- Permanent pivot in the folding frame of a kitchen cutter: it joins flat bars to an arm, on which they must swing freely.
- Datum: the arm's rear face. The arm is 2.0 mm thick with a 4.0 mm hole, and the pin stays fixed in it.
- Behind the arm lie three loose pieces, each 1.8 mm thick with a square-edged 5.1 mm hole: 5.4 mm in all. They are 9.5 mm wide.
- The next pivot comes within 12.8 mm.
- Loads: up to about 55 N along the pin, either way, and up to 260 N across it.
- Fitted from behind; only the front is open to the assembly tool.
- 250,000 a year, washed by hand, never taken apart.

The arm has to be gripped while the bars stay loose, so the pin needs a shoulder. It is 5.0 mm across and 5.55 mm long: 0.1 mm of play in the holes and 0.15 mm of end play over the 5.4 mm stack. The shoulder seats on the arm's rear face with a 0.5 mm ledge round the 4.0 mm hole.

The 3.9 mm tail is hollow, with a 0.5 mm wall, so it rolls over at low force without swelling the shoulder. The hollow ends 0.4 mm short of the shoulder. The roll is 5.5 mm across, 1.4 times the tail, which annealed wire bears without splitting.

The head is 8 x 1.4 mm. A groove beneath it sinks the fillet, so a square-edged hole lies flat on the head.

I cold-head it from 304 stainless wire: at 250,000 a year, turning would waste metal and time.

The part in CadQuery (millimetres):

```python
"""Pivot rivet, drawn as set, with its tail rolled over.

Z runs to the front from the head's underside, where the bars bear; the arm's rear face, the datum, is at Z = 5.55.
"""

import cadquery as cq

PIVOT_HOLE = 5.1
PLAY, END_PLAY = 0.1, 0.15  # of pins in punched holes
PIVOT_PIN = PIVOT_HOLE - PLAY
LINK_T = 1.8
SPACER_T = LINK_T
STACK = SPACER_T + 2 * LINK_T
ARM_T = 2
HEAD_D, HEAD_H, HEAD_R = 8, 1.4, 0.5
EDGE_R = 0.2
RELIEF_W, RELIEF_H = 0.7, 0.4  # a V groove sinks the fillet into a rivet's head, so that a square-edged hole clears it
SEAT = 0.5  # the ledge on which a rivet's shoulder bears
TAIL_WALL, TAIL_DEPTH = 0.5, 1.6
FLARE = 1.4
ROLL_H, ROLL_R = 0.45, 0.4


def outline(corners):
    points = [c[:2] for c in corners]
    sketch = cq.Sketch().polygon(points + points[:1])
    for x, y, radius in corners:
        if radius:
            sketch.reset().vertices(cq.selectors.NearestToPointSelector((x, y, 0))).fillet(radius)
    return sketch.reset()


HEAD = [(0, -HEAD_H, 0), (HEAD_D / 2, -HEAD_H, HEAD_R), (HEAD_D / 2, 0, EDGE_R)]
PIVOT_RIVET = PIVOT_PIN, STACK + END_PLAY, ARM_T


def revolved(corners):
    return cq.Workplane("XZ").placeSketch(outline(corners)).revolve(360, (0, 0, 0), (0, 1, 0))


def tail_radius(pin):
    return (pin - PLAY) / 2 - SEAT


def rivet_shank(pin, shoulder):
    relief = [(pin / 2 + RELIEF_W, 0, EDGE_R), (pin / 2, -RELIEF_H, EDGE_R)]
    return HEAD + relief + [(pin / 2, shoulder, 0), (tail_radius(pin), shoulder, 0)]


def rivet_hollow(pin, grip):
    return [(tail_radius(pin) - TAIL_WALL, grip - TAIL_DEPTH, EDGE_R), (0, grip - TAIL_DEPTH, 0)]


def rivet(pin, shoulder, tail):
    r, grip = tail_radius(pin), shoulder + tail
    roll = [(r, grip, 0), (FLARE * r, grip, 0), (FLARE * r, grip + ROLL_H, ROLL_R), (r - TAIL_WALL, grip + ROLL_H, ROLL_R)]
    return revolved(rivet_shank(pin, shoulder) + roll + rivet_hollow(pin, grip))


result = rivet(*PIVOT_RIVET)
```
